A reception robot has two pairs of flat plates, one in its base and one under its neck, that must stand parallel and a fixed distance apart. This part is the distance piece, four to each pair.

- Distance between the plates' facing sides: 118 mm in both places.
- Each plate has a 6.6 mm hole on the part's axis for an M6 screw. The screws reach 7 to 12 mm beyond the plate.
- Load: up to 150 N along the axis, push or pull, when somebody leans on the robot.
- Nothing stands within 9 mm of the axis.
- Dry indoor air.
- 800 a year.

At 800 a year the cheapest form is a length of round bar: sawn, faced to 118 mm and tapped at both ends. Facing matters most, since the length and square ends set the plates' spacing.

I take 12 mm aluminium bar. An M6 thread leaves 3 mm of wall, and the section beside the thread is about 85 mm², so 150 N gives under 2 MPa. The thread and the seat on the plate set the diameter, not the load: after a 0.6 mm chamfer the end face is still 10.8 mm across, over a 6.6 mm hole.

The threads are 14 mm deep, which takes the longest screw's 12 mm with room to spare. Both ends are the same, so the part can't go in upside down, and one length serves base and neck.

The model, in OpenSCAD:

```openscad
// Post.

$fn = 96;

WALL = 3;
BASE_TOP = 205;
PITCH = 1;  // M6
PLATE_Z = 76;
PLATE_T = 4;
DECK_T = 4;
POST_D = 12;
FLOOR_Z = PLATE_Z + PLATE_T;
DECK_TOP = BASE_TOP - WALL;
DECK_Z = DECK_TOP - DECK_T;
POST_L = DECK_Z - FLOOR_Z;
LEAD = 0.6;
TAP_D = 6;
TAP_DEPTH = 14;
eps = 0.01;


// A blind thread is drilled two and a half pitches deeper.
module blind_tap(d, depth, pitch) {
    core = d - pitch;
    deep = depth + 2.5 * pitch;
    rotate_extrude()
        polygon([
            [0, -eps], [d / 2, -eps], [d / 2, depth],
            [core / 2, depth], [core / 2, deep], [0, deep + 0.3 * core]
        ]);
}


// A shaft along z with a lead-in at each end.
module shaft(d, length, lead) {
    rotate_extrude()
        polygon([
            [0, 0], [d / 2 - lead, 0], [d / 2, lead],
            [d / 2, length - lead], [d / 2 - lead, length], [0, length]
        ]);
}


module post() {
    difference() {
        shaft(POST_D, POST_L, LEAD);
        blind_tap(TAP_D, TAP_DEPTH, PITCH);
        translate([0, 0, POST_L])
            rotate([180, 0, 0])
                blind_tap(TAP_D, TAP_DEPTH, PITCH);
    }
}

post();
```
